We need a cover for the encoder at the rear of a servo motor. It keeps water jets and dust out and carries the encoder's socket.

Datum: housing's rear face, z = 0; y points to the socket.
- Housing: a ring 48.2 mm outside, 2.5 high, centres the cover. A 1 mm rubber gasket lies round it and wants 20% squeeze. The housing's face is 58.8 mm square, but its corners are cut back to 29.7 mm from the axis, measured on the diagonals.
- Four M2.5 × 8 screws at (26, 17) and every 90° on, threads 5.3 deep.
- Four screw heads, 5.5 mm across and 3 high, at (16.5, 26.5) and every 90° on, stay outside the seal.
- Inside: electronics 44.6 mm across, wires up to z = 20.7, and two wires 27 mm from the axis at 225°.
- Socket: flat at y = 31, centred at x = 9.2, z = 13, turned 10°, rear toward −x. It has a 16 × 22 base, two 2.2 mm tapping screws 16.6 apart, and a harness plug 7.1 mm wide to pass.

It may end at z = 27. Plugging loads are by hand. Yearly need: 20,000.

A closed box with a socket seat, screw lugs and recesses is one shot in PBT-GF30, which stays stiff when warm. The core forms the inside, and a slide forms the seat and its holes.

The plan is a square with four arms. The arms give the ring room, and the recesses beside the arms leave the screw heads outside the seal. Eight inner corners centre the cover on the ring with about 0.2 mm of play. The plain walls are 2.2 mm, with 0.75° of draft.

Each lug has a foot that reaches the housing 0.8 mm below the sealing face, so the screws squeeze the gasket by 0.2 mm and no more. At the housing's cut-back corners only the inner 0.9 mm of the wall lies over its face, and 0.7 mm with the play taken up: this is the seal's narrowest place. An inside corner radius of 4.5 mm instead of 2.5 would make the 0.9 mm into 1.7 mm, and still clear the two wires. The lugs are 4.5 mm high, which leaves 3.5 mm of screw in the thread.

The cover ends at z = 24.1. The window is 8.4 × 7.4 mm for the plug. One tapping hole comes out in the open under the seat; a rib inside closes the other, which lies over the sealed room. A small tab stands 2.4 mm behind each screw head.

The part in build123d (millimetres):

```python
"""Encoder cover, built from the housing's rear face at z = 0.

A station is a distance behind the motor's front flange face; the housing's rear face lies at station 92.
The tie screws are the four whose heads stay outside the seal.
"""

import math
from build123d import *

LENGTH = 116.1
COVER_AT = 92
COVER_SCREW_AT = (26, 17)
THREADS = {2: (0.4, 1.6, 2.4), 2.5: (0.45, 2.05, 2.9), 3: (0.5, 2.5, 3.4), 4: (0.7, 3.3, 4.5)}
COVER_LONG, COVER_DRAFT = LENGTH - COVER_AT, 0.75
COVER_OUTSIDE = (29.3, 13.8, 23.3, 4.5, 1)  # reach and half width of the arms, half side and radius of the core, edge radius
COVER_INSIDE = (27.1, 11.6, 21.1, 2.5, 0.6)
COVER_END_T = 2.2
COVER_END_R, SHELF_R = 0.5, 4
COVER_GAP = 0.8
LUG_HIGH, LUG_EDGE, LUG_FOOT_D = 4.5, 19.4, 4.8
TAB_FROM, TAB_T = 5.4, 2.6  # a tab behind each tie screw's head
SHELF_FROM, SHELF_TO, SHELF_UNDER, SHELF_TOP = -4, 21.5, 26.6, 31  # the seat of the encoder socket
TAPPING_HOLE, TAPPING_DEEP = 1.8, 5.2
COVER_RIB_WIDE, COVER_RIB_FLOOR = 5, 1.1  # a rib closes the screw hole that lies over the sealed room
ENCODER = dict(
    at=(105, 9.2, SHELF_TOP), turn=-10, base=(16, 22, 3), flange=4,
    screws=[(x, y) for x in (-5.25, 5.25) for y in (-7.6, 7.6)], fixing=[(0, -8.3), (0, 8.3)],
    hollow=(0, -1.5, 8.4, 7.4), block=(0, -1.5, 7, 7), pin=0.8, pins=[(x, y - 1.5) for x in (2, 0, -2) for y in (-2, 0, 2)],
    hood=(-8.8, 7.4, 13, 11.4), back=6, edge=0.5, gland_turn=0, gland_high=4.2, neck=12, cable=7,
    nut=(11.3, 5, 4.7, 15, 12), ribs=36)
ON_BASE = (Align.CENTER, Align.CENTER, Align.MIN)


def polar(radius, degrees):
    return radius * math.cos(math.radians(degrees)), radius * math.sin(math.radians(degrees))


def pinwheel(point):
    x, y = point
    return [(x, y), (-y, x), (-x, -y), (y, -x)]


def on_face(connector, point):
    """Station and place across the motor of a point of a connector."""
    (x, y), (station, across, _) = point, connector["at"]
    c, s = polar(1, connector["turn"])
    return station + c * x - s * y, across + s * x + c * y


def top_face(connector, seam):
    """The connector's seat, in the piece that starts at that seam."""
    station, across, high = connector["at"]
    return Plane((across, high, station - seam), x_dir=(0, 0, 1), z_dir=(0, 1, 0)).location * Rot(0, 0, connector["turn"])


def outline(points, plane=Plane.XY):
    """A polygon of (a, b) or (a, b, corner radius)."""
    with BuildSketch() as flat:
        Polygon(*[p[:2] for p in points], align=None)
        for a, b, radius in (p for p in points if len(p) == 3):
            fillet(flat.vertices().sort_by_distance((a, b, 0))[0], radius)
    face = flat.sketch.face()
    return plane * (face if face.normal_at().Z > 0 else -face)


def quarters(points):
    """One quarter of an outline, repeated round the axis."""
    return [(*pinwheel(p[:2])[k], *p[2:]) for k in range(4) for p in points]


def cover_points(reach, arm, core, core_r, edge_r):
    return quarters([(reach, arm, edge_r), (core, arm, edge_r), (core, core, core_r), (arm, core, edge_r), (arm, reach, edge_r)])


def cover_room(start=0):
    """The inside of the cover, and the recesses for the tie screws' heads."""
    reach, arm, core = COVER_OUTSIDE[:3]
    recess = [(arm - 0.5, core - 0.3), (LUG_EDGE + 0.3, core - 0.3), (LUG_EDGE + 0.3, reach + 0.3), (arm - 0.5, reach + 0.3)]
    end, (station, across) = COVER_LONG - COVER_END_T, on_face(ENCODER, ENCODER["fixing"][0])
    with BuildPart() as room:
        extrude(outline(cover_points(*COVER_INSIDE), Plane.XY.offset(start)), end - start, taper=COVER_DRAFT)
        with BuildSketch(Plane.XY.offset(end)):
            with Locations((across, SHELF_TOP - TAPPING_DEEP - COVER_RIB_FLOOR - 0.2)):
                RectangleRounded(COVER_RIB_WIDE, COVER_RIB_WIDE, 1, align=(Align.CENTER, Align.MIN))
        extrude(amount=station - COVER_AT - COVER_RIB_WIDE / 2 - end, taper=COVER_DRAFT, mode=Mode.SUBTRACT)
        for k in range(4):
            extrude(outline([pinwheel(p)[k] for p in recess], Plane.XY.offset(start)), TAB_FROM - start, taper=2 * COVER_DRAFT)
    return room.part


def cover_window():
    """The holes under the encoder socket; the window passes the plug of its harness."""
    x, y, long, wide = ENCODER["hollow"]
    with BuildPart() as holes:
        with BuildSketch(top_face(ENCODER, COVER_AT)):
            with Locations((x, y)):
                RectangleRounded(long, wide, 1)
            with Locations(*ENCODER["fixing"]):
                Circle(TAPPING_HOLE / 2 + 0.03)
        extrude(amount=-TAPPING_DEEP, taper=COVER_DRAFT)
    return holes.part


def shelf_corner(floor):
    """What the round front corner takes off the socket's seat, from that height up."""
    with BuildPart() as corner:
        with BuildSketch(Plane((SHELF_FROM + SHELF_R, floor, COVER_GAP + SHELF_R), x_dir=(0, 0, 1), z_dir=(0, 1, 0))):
            Rectangle(SHELF_R + 0.5, SHELF_R + 0.5, align=Align.MAX)
            Circle(SHELF_R, mode=Mode.SUBTRACT)
        extrude(amount=SHELF_TOP + 2 - floor)
    return corner.part


reach, arm, core = COVER_OUTSIDE[:3]
seal = Plane.XY.offset(COVER_GAP)
lug = [(core - 1, arm - 1), (reach, arm - 1), (reach, LUG_EDGE, 1), (core - 1, LUG_EDGE)]
tab = [(arm - 1, core - 1), (LUG_EDGE, core - 1), (LUG_EDGE, reach, 1), (arm - 1, reach)]
shelf = [(SHELF_FROM, SHELF_UNDER), (SHELF_TO, SHELF_UNDER, 1), (SHELF_TO, SHELF_TOP + 1), (SHELF_FROM, SHELF_TOP + 1)]
with BuildPart() as cover:
    extrude(outline(shelf, seal), COVER_LONG - COVER_GAP, taper=COVER_DRAFT)
    add(shelf_corner(SHELF_UNDER - 1), mode=Mode.SUBTRACT)
    extrude(outline(cover_points(*COVER_OUTSIDE), seal), COVER_LONG - COVER_GAP, taper=COVER_DRAFT)
    split(bisect_by=Plane.XZ.offset(-SHELF_TOP), keep=Keep.TOP)
    fillet(cover.faces().sort_by(Axis.Z)[-1].edges(), COVER_END_R)
    for k in range(4):
        extrude(outline([(*pinwheel(p[:2])[k], *p[2:]) for p in lug], seal), LUG_HIGH - COVER_GAP, taper=COVER_DRAFT)
        extrude(outline([(*pinwheel(p[:2])[k], *p[2:]) for p in tab], Plane.XY.offset(TAB_FROM)), TAB_T, taper=2 * COVER_DRAFT)
    with Locations(*pinwheel(COVER_SCREW_AT)):
        Cylinder(LUG_FOOT_D / 2, COVER_GAP, align=ON_BASE)
        Cone(THREADS[2.5][2] / 2 + 0.05, THREADS[2.5][2] / 2, LUG_HIGH, align=ON_BASE, mode=Mode.SUBTRACT)
    add(cover_room(), mode=Mode.SUBTRACT)
    add(cover_window(), mode=Mode.SUBTRACT)

result = cover.part
```
